In a clutch that turns at up to 7,000 rpm, this plate closes a room of oil above the piston and holds the return springs, which push it up with 1,000 N at rest and 1,360 N at full stroke, on a ring of radius 26.7 to 35.4 mm, while the spinning oil adds 2,130 N. It rests up against a snap ring, 38 mm outside and 0.7 mm deep in its groove on a 35 mm hub, which must not spread at speed; heights count down from that contact face. A driven sleeve with an 82 mm bore reaches 19 mm down round the plate, clutch plates of 95 mm bore reach 21 mm down, and the plate's rubber lip runs in the piston's 104.8 mm bore, 29 mm down. Oil arrives from a groove in the hub, 2.2 to 8 mm down with a chamfer up to 1.2 mm, and surplus must escape upward near the hub; 300,000 a year.

The sleeve leaves room for a cup inside it and a brim below it. The cup is 80 mm across, 1 mm a side clear of the sleeve. The brim's top lies 22.2 mm down, under the clutch plates, and reaches out to 102.4 mm.

I draw it from 2.6 mm S355, because springs and oil together push with up to 3.5 kN. The edges of the recesses are the weak spot, at an estimated 324 MPa with the clutch released, against a yield of 355 MPa. In proportion to the load, full stroke gives about 360 MPa, so they may yield locally there; this is still to be tested.

The bore of 35.3 mm centres the plate on the hub and sets the oil's level. Three recesses, 2 mm deep, bring the plate's top below the upper end of the hub's chamfer, so surplus oil spills there. Three lugs between them, 0.8 mm high, stand 0.3 mm outside the snap ring. It cannot open by the 0.7 mm that would free it. For fitting, the plate is pushed down.

The model, in FreeCAD:

```python
"""Balance plate."""

import FreeCAD as App
import Part
from FreeCAD import Vector
from math import cos, degrees, radians, sin

CYLINDER_R = 57
FLOOR_T = 2  # wall of the drum's cylinder, in which the piston slides
BORE_R = CYLINDER_R - FLOOR_T
HUB_D = 35
PISTON_T = 2
SKIRT_R = BORE_R - 0.6
CHAMBER_R = SKIRT_R - PISTON_T
CUP_R = 40
BALANCE_T, BALANCE_BORE, BRIM_R, BRIM_Z = 2.6, HUB_D + 0.3, CHAMBER_R - 1.2, -22.2  # it bears the springs and 2.1 kN of spinning oil at 7000 rpm
BALANCE_FACE = [(CUP_R, 0, 4.5), (CUP_R, BRIM_Z, 3.2), (70, BRIM_Z, 0), (70, -40, 0)]
LUGS = 3
LUG_R = 20.3
LUG_W = 2
LUG_H = 0.8
LUG_ARC = 25
RECESS_TOP, RECESS_FLOOR, RECESS_H = (25.2, 33), (20.5, 24), 2  # radius, angle


def polar(r, angle, z=0):
    return Vector(r * cos(radians(angle)), r * sin(radians(angle)), z)


def wire(*curves):
    return Part.Wire([curve.toShape() for curve in curves])


def form(face, inset):
    """The round body that a pressing's face encloses, less inset all over."""
    (cup_r, top, crown), (_, brim, root), (outer_r, _, _), (_, bottom, _) = face
    crown_mid = (crown - inset) * cos(radians(45))
    root_mid = (root + inset) * cos(radians(45))
    points = [
        Vector(0, 0, top - inset),
        Vector(cup_r - crown, 0, top - inset),
        Vector(cup_r - crown + crown_mid, 0, top - crown + crown_mid),
        Vector(cup_r - inset, 0, top - crown),
        Vector(cup_r - inset, 0, brim + root),
        Vector(cup_r + root - root_mid, 0, brim + root - root_mid),
        Vector(cup_r + root, 0, brim - inset),
        Vector(outer_r - inset, 0, brim - inset),
        Vector(outer_r - inset, 0, bottom + inset),
        Vector(0, 0, bottom + inset),
    ]
    profile = wire(
        Part.LineSegment(points[0], points[1]),
        Part.Arc(*points[1:4]),
        Part.LineSegment(points[3], points[4]),
        Part.Arc(*points[4:7]),
        Part.LineSegment(points[6], points[7]),
        Part.LineSegment(points[7], points[8]),
        Part.LineSegment(points[8], points[9]),
        Part.LineSegment(points[9], points[0]),
    )
    return Part.Face(profile).revolve(Vector(0, 0, 0), Vector(0, 0, 1), 360)


def balance_form(inset):
    """The balance plate's top side (inset 0) or underside (inset BALANCE_T), before trimming."""
    sections = []
    for (r, angle), z in (RECESS_TOP, -inset), (RECESS_FLOOR, -RECESS_H - inset):
        half = angle / 2 + degrees(inset / 2 / r)
        rim_r = r + inset / 5
        a, b = polar(rim_r, -half, z), polar(rim_r, half, z)
        c, d = polar(12, half, z), polar(12, -half, z)
        sections.append(
            wire(
                Part.Arc(a, polar(rim_r, 0, z), b),
                Part.LineSegment(b, c),
                Part.LineSegment(c, d),
                Part.LineSegment(d, a),
            )
        )
    recess = Part.makeLoft(sections, True)

    half = LUG_ARC / 2
    end_r = (LUG_W - inset / 4) / 2
    inner_r = LUG_R - end_r
    outer_r = LUG_R + end_r
    a, b = polar(inner_r, -half, -inset), polar(inner_r, half, -inset)
    c, d = polar(outer_r, half, -inset), polar(outer_r, -half, -inset)
    outline = wire(
        Part.Arc(a, polar(inner_r, 0, -inset), b),
        Part.Arc(b, polar(LUG_R, half, -inset) + polar(end_r, half + 90), c),
        Part.Arc(c, polar(outer_r, 0, -inset), d),
        Part.Arc(d, polar(LUG_R, -half, -inset) + polar(end_r, -half - 90), a),
    )
    lug = Part.Face(outline).extrude(Vector(0, 0, LUG_H))
    top_edges = [e for e in lug.Edges if e.BoundBox.ZMin > LUG_H / 2 - inset]
    lug = lug.makeFillet(LUG_H / 2, top_edges)

    body = form(BALANCE_FACE, inset)
    for i in range(LUGS):
        angle = i * 360 / LUGS
        body = body.fuse(lug.rotated(Vector(0, 0, 0), Vector(0, 0, 1), angle))
        body = body.cut(recess.rotated(Vector(0, 0, 0), Vector(0, 0, 1), angle + 180 / LUGS))
    return body.removeSplitter()


trim = Part.makeCylinder(BRIM_R, 60, Vector(0, 0, -30)).cut(
    Part.makeCylinder(BALANCE_BORE / 2, 60, Vector(0, 0, -30))
)

result = balance_form(0).cut(balance_form(BALANCE_T)).common(trim).removeSplitter()
Part.show(result)
```
